Behind the sweeping roller of a robot vacuum we need something that stops the dirt the roller misses and holds it where the next sweep can take it.

Use the roller's axis as origin, x forward, z up. The roller has a radius of 20 mm, is 136 long, and throws dirt to the rear. A plastic guard under it has an opening 140 mm long whose rear edge is at x −18.8. Behind that edge the guard's upper face is a level ledge at z −11.8, running back to x −24. Its underside there is at about z −14. The floor is at z −19.1.

The robot moves forward at 0.3 m/s over hard floor and short carpet, and sometimes backs up. The part must not scratch, and it must give way rather than lift the robot. One per machine, 50,000 a year.

The section is the same all along, so this is an extruded EPDM profile cut to 136 mm, the roller's length. The rubber does not scratch, and it bends over carpet because its lip trails.

The profile is an angle. A flange 1.2 mm thick lies on the guard's ledge, with 4.5 mm of width for adhesive. From it a web of the same thickness drops through the opening, against its rear edge, which backs it when dirt pushes from the front.

Below the guard the lip leans to the rear by 2.3 mm over 5 mm of height, so it trails when the robot drives forward. It stops the dirt and pushes it along, as a squeegee does. Its front is flush with the web's, and it is 0.6 mm thick all the way down. It bends most at its root, where the lever is longest.

A lip that leans forward offers the dirt a slope, like a dustpan, but does not reliably give way when the robot drives forward: drag pulls the tip back under its root, where 5.5 mm of lip has only 4.3 mm of height. At 1.1 mm thick, in rubber of 4 N/mm², it can prop with up to about 40 N, more than the 25 N that a robot of 2.6 kg weighs. The trailing lip gives up that slope, and is caught in this way only when the robot backs up. Being 0.6 mm thick, it then buckles at about 6.5 N.

The tip reaches z −19.8, so it presses about 0.7 mm into the floor line and keeps contact as it wears. The nearest corner, at the top of the web, still clears the roller by about half a millimetre.

The model, in CadQuery:

```python
"""Scraper. x is forward and y is up, with the roller's axis at (-30, 46); the length runs along z."""

import cadquery as cq

CORE_HALF = 68
GUARD_LOW = 31.2

SCRAPER_X, SCRAPER_Z = -48.8, 34.2


def scraper_section():
    x, z = SCRAPER_X, SCRAPER_Z
    # the lip trails, and is 0.6 thick, so that it buckles in reverse before it lifts the robot
    return [(x - 4.5, z), (x, z), (x, GUARD_LOW), (x + 0.54, GUARD_LOW), (x - 1.65, 26.45), (x - 1.1, 26.2), (x + 1.2, GUARD_LOW),
            (x + 1.2, z + 1.2), (x - 4.5, z + 1.2)]


scraper = (
    cq.Workplane("XY")
    .workplane(offset=-CORE_HALF)
    .polyline(scraper_section())
    .close()
    .extrude(2 * CORE_HALF)
)

result = scraper
```
